Where a servo motor's power cable enters, a plastic cap must be sealed to the flat housing. Positions are (along, across) from the cap's centre.
- The cap's recess is 1.15 mm deep. Half its outline runs (12.3, 5.1), (9.9, 5.1), (9.9, 6.3), (-9.8, 6.3), (-10.7, 3.6), mirrored across.
- Four round screw bosses, 5.2 mm across, at (±6.8, ±8), stand through to the metal.
- Cores go down a 3 x 8 mm slot at -7.7 along, its length across.
- An earth pad rises from the housing, covering -6.0 to 2.0 along and -4.4 to 4.6 across at its foot.
- The cable's grommet presses on it from 6.3 to 12.3 along.
- IP65, up to 98 °C; 50,000 a year.

A flat seal with an irregular outline is quickest die-cut from sheet. Nitrile suits the duty, though 98 °C is close to its limit of 100 °C.

The sheet is 1.5 mm thick. The recess squeezes it to 1.15 mm, by 23%, and the cap's bosses stop on the metal, so the screws cannot crush it further. The outline fills the recess and is notched round the bosses.

One window from -9.2 to 2.4 mm along, and 9.5 mm wide, takes in both slot and earth pad; its rear edge is level with the slot's. It leaves bands of about 1.5 mm at the rear and sides. Beside the rear bosses the notches would thin those bands, so the window narrows there and keeps 1.4 mm.

From 2.4 mm forward the rubber is unbroken, which gives the grommet a full bed to seal on.

The part in CadQuery (millimetres):

```python
"""Power gasket."""

import cadquery as cq

gasket_t = 1.5
seal_land = 1.4  # the gasket's width beside a screw's boss
power_screw_x = 6.8
power_screw_y = 8
power_boss_d = 5.2  # a wall of 1.5 between each screw's hole and the gasket
power_gasket = [(12.3, 5.1), (9.9, 5.1), (9.9, 6.3), (-9.8, 6.3), (-10.7, 3.6)]
power_window = (-9.2, 2.4, 4.75)
power_screws = [(x, y) for x in (-power_screw_x, power_screw_x) for y in (-power_screw_y, power_screw_y)]


def both_sides(half):
    return half + [(x, -y) for x, y in reversed(half)]


def gasket_body(gasket, screws, boss_d):
    """It is notched for the bosses, through which the screws clamp the cap to the metal"""
    bosses = cq.Workplane("XY").pushPoints(screws).circle(boss_d / 2).extrude(gasket_t)
    return cq.Workplane("XY").polyline(both_sides(gasket)).close().extrude(gasket_t).cut(bosses)


rear, front, half = power_window
# The window over the slot and the earth pad narrows between the rear bosses
lands = cq.Workplane("XY").pushPoints(power_screws).circle(power_boss_d / 2 + seal_land).extrude(gasket_t)
window = (
    cq.Workplane("XY")
    .center((rear + front) / 2, 0)
    .rect(front - rear, 2 * half)
    .extrude(gasket_t)
    .edges("|Z")
    .fillet(1.5)
    .cut(lands)
)

result = gasket_body(power_gasket, power_screws, power_boss_d).cut(window)
```
